This plate carries a radiation detector under a drone and isolates it from rotor vibration. All positions are from the plate's middle, x sideways and y aft.

Above it are four rubber buffers, 8 mm across and 8 high, with M3 threads at x ±28, y ±36. Below it the detector has four M3 threads, 6 deep, at x ±16, y ±30; its screws go in from above before the buffers are joined to the aircraft. Two fixed M3 studs pass through at x ±28.5, y 20. They carry nothing in normal flight, but their nuts must catch the plate if a buffer tears.

Payload with mounting may weigh 1.1 kg, centred up to 20 mm ahead of the plate's middle, and pulls with 16 N in a full-thrust climb. Keep within 76 x 92 mm, which stays 2 mm clear of the aircraft's parts around the plate. Sixty a year, used outdoors.

The plate only joins two hole patterns 12 mm apart sideways, so a flat sheet will do: 6061, 1.5 mm thick, laser-cut and anodised. With the weight 20 mm ahead, each front corner carries 16 / 2 x 56 / 72 = 6.2 N over those 12 mm, which is about 10 MPa in a 20 mm strip.

At 68 x 88 mm with 6 mm corners it leaves 6 mm from the buffer holes' centres to the side edges. The eight screw holes are 3.4 mm. The stud holes are 4.8 mm, so the plate can shake 0.9 mm to any side before it touches a stud, yet a stud's nut can't pass. A window of 22 x 66 mm in the middle, where no load runs, takes out 6 g and leaves a plate of 18 g.

CAD program (build123d, mm):

```python
"""Payload plate."""

from build123d import *

SIDES = (1, -1)  # left, right
CUT = Mode.SUBTRACT
CLEAR = {2: 2.2, 2.5: 2.9, 3: 3.4}  # clearance holes
SHEET = 1.5
PAYLOAD_PLATE = (68, 88)
BUFFER_GRID = (56, 72)
DETECTOR_GRID = (32, 60)
CATCH_PITCH = 57
CATCH_Y = 20
CATCH_HOLE = 4.8


def grid(pitch, centre=(0, 0)):
    return [(centre[0] + i * pitch[0] / 2, centre[1] + j * pitch[1] / 2) for i in SIDES for j in SIDES]


def ears(at, pitch):
    return [(at[0] + s * pitch / 2, at[1]) for s in SIDES]


with BuildPart() as plate:
    with BuildSketch():
        RectangleRounded(*PAYLOAD_PLATE, 6)
        RectangleRounded(22, 66, 5, mode=CUT)
        with Locations(*grid(BUFFER_GRID), *grid(DETECTOR_GRID)):
            Circle(CLEAR[3] / 2, mode=CUT)
        with Locations(*ears((0, CATCH_Y), CATCH_PITCH)):
            Circle(CATCH_HOLE / 2, mode=CUT)
    extrude(amount=SHEET)

result = plate.part
```
